Two links in a row form a level folding arm that leads cables from a fixed frame to a sliding tray.
- The end pivots are 45 mm apart with the tray in, and 360 mm apart with it out.
- When folded, the elbow swings to one side of the line through the end pivots. A wall stands 221 mm from that line.
- Each joint is a 5 mm shoulder screw in one member and an M4 clinch nut, with a 5.4 mm shank, in the other. The shoulder is 4 mm long, and holds the turning link and a 0.8 mm washer between the screw's 8 mm head and the nut's 7.9 mm body.
- A press-in post, 7.1 mm across, stands at the middle of each link and takes a cable clip.
- Load: up to 3 N of cable weight at the elbow. A fixed rib lies 8 mm below the lower link.
- One drawing should serve both links.
- 200 a year, indoors.

Length comes first. Two links must span 360 mm without going straight, so each is longer than 180 mm. Folded, they must stay short of the wall. At 200 mm between pivots the elbow stands 199 mm out, and the link's 10 mm end radius leaves 12 mm.

The link is a flat strip with round ends, 20 mm wide, laser cut from 3 mm 5052-H32 and tumbled so that no edge cuts a cable. If one link carried the 3 N alone, it would sag 3 x 200³ / (3 x 70,000 x 45) = 2.5 mm. Play in the end joint adds more: link and washer leave 4 - 3 - 0.8 = 0.2 mm under the screw's head, and across the 8 mm of head and nut this lets the link's tip, 210 mm out, drop 0.2 / 8 x 210 = 5.3 mm. Folded, the two links share the load and each bends half as far, 1.3 mm, so the tip hangs about 6.6 mm down and clears the rib by little over 1 mm. That holds only at nominal sizes: 0.06 mm more play uses it up, and the sheet's thickness alone varies by about 0.1 mm, so some arms would rub on the rib. Both end joints must therefore be shimmed under the screw's head, with 5 x 10 mm shim rings 0.1 mm thick, until the link still turns but has no more than 0.1 mm of play. The tip then drops 0.1 / 8 x 210 = 2.6 mm by play, hangs 3.9 mm down in all and clears the rib by about 4 mm.

Both end holes are 5.4 mm. That size fits the shank of the clinch nut and also turns freely on the 5 mm shoulder screw, so either end can do either job and the two links are the same piece. The middle hole is 7.1 mm for the post.

CAD program (FreeCAD, mm):

```python
"""Arm link. Runs along x from a pivot; a pivot's hole takes a shoulder screw or a clinch nut, so both links are alike."""

import FreeCAD as App
import Part
from FreeCAD import Vector

PLATE = 3
SHOULDER_HOLE = 5.4
PIN_D = 7.1
ARM_L = 200
ARM_W = 20

r = ARM_W / 2
outline = Part.Wire([
    Part.LineSegment(Vector(0, -r, 0), Vector(ARM_L, -r, 0)).toShape(),
    Part.Arc(Vector(ARM_L, -r, 0), Vector(ARM_L + r, 0, 0), Vector(ARM_L, r, 0)).toShape(),
    Part.LineSegment(Vector(ARM_L, r, 0), Vector(0, r, 0)).toShape(),
    Part.Arc(Vector(0, r, 0), Vector(-r, 0, 0), Vector(0, -r, 0)).toShape(),
])
link = Part.Face(outline).extrude(Vector(0, 0, PLATE))

link = link.cut(Part.makeCylinder(PIN_D / 2, PLATE, Vector(ARM_L / 2, 0, 0)))
for x in (0, ARM_L):
    link = link.cut(Part.makeCylinder(SHOULDER_HOLE / 2, PLATE, Vector(x, 0, 0)))

result = link
Part.show(result)
```
